The free end of a 25 mm ball screw, turning at 3,354 rpm, needs steadying inside a stainless tube of 28 mm bore that slides over it at 559 mm/s. The screw ends in a 12 mm journal; from its shoulder, whose edge has a 1.5 mm chamfer, a groove for a 1 mm circlip starts at 10 mm. Only part of the screw's 1.5 kg rests here, but air must pass freely as the tube moves, some grease comes along, and it may run 60 K warmer than the shop; make 500 a year.

This is a light, fast rub, with a surface speed of π × 27.6 mm × 55.9 /s = 4.8 m/s, on a tube that mustn't be scored. Acetal suits it and turns easily from bar.

The outside is turned to 27.6 mm, 0.4 mm under the tube's bore. Warming by 60 K takes about 27.6 × 1.1×10⁻⁴ × 60 = 0.18 mm of that, and the press on the journal swells the outside by about 0.08 mm when warm. So 0.4 − 0.18 − 0.08 = 0.14 mm of play is left, and the guide stays free. Both outer edges have 1 mm chamfers, so they ride over grease and don't scrape it.

Length is 10 mm, which fills the space between shoulder and circlip. The bore is 11.8 mm, a press fit of 0.2 mm on the journal, which turns the guide with the screw. A press of 0.08 mm would be too light: acetal grows more than steel, and 60 K takes 12 × (1.1 − 0.12) × 10⁻⁴ × 60 = 0.07 mm of it, so after a little creep the guide could slip and wear on the journal. The 0.2 mm keeps 0.13 mm of press when warm, and stretches the bore by 1.7 %, which acetal bears.

Four flutes of 5 mm diameter let air by. They reach in to 22.6 mm, and the screw's chamfered shoulder is 22 mm across, so it doesn't cover them. With the play that is left when warm they open about 44 mm², and 616 mm² × 559 mm/s passes at 8 m/s at most. The flutes are drilled as whole holes in an oversize blank and open when the outside is turned, so the drill never runs off an edge.

The model, in CadQuery:

```python
"""Tip guide. Steadies the screw's free end in the grease tube, between a shoulder and a circlip; the flutes let air and grease by."""

import cadquery as cq

PLASTIC_PRESS = 0.2  # on the diameter; 60 K takes 0.07 of it
EDGE = 0.5  # lead-in chamfer
TIP_D = 12
GUIDE_D, GUIDE_L, FLUTE_D, FLUTES = 27.6, 10, 5, 4

bore = TIP_D - PLASTIC_PRESS
flutes = (
    cq.Workplane("XY")
    .polarArray(GUIDE_D / 2, 0, 360, FLUTES)
    .circle(FLUTE_D / 2)
    .extrude(GUIDE_L)
)
guide = (
    cq.Workplane("XY")
    .circle(GUIDE_D / 2)
    .extrude(GUIDE_L)
    .edges("%CIRCLE")
    .chamfer(1)
    .faces(">Z")
    .workplane()
    .hole(bore)
    .faces("<Z")
    .edges(cq.selectors.RadiusNthSelector(0))
    .chamfer(EDGE)
    .cut(flutes)
)

result = guide
```
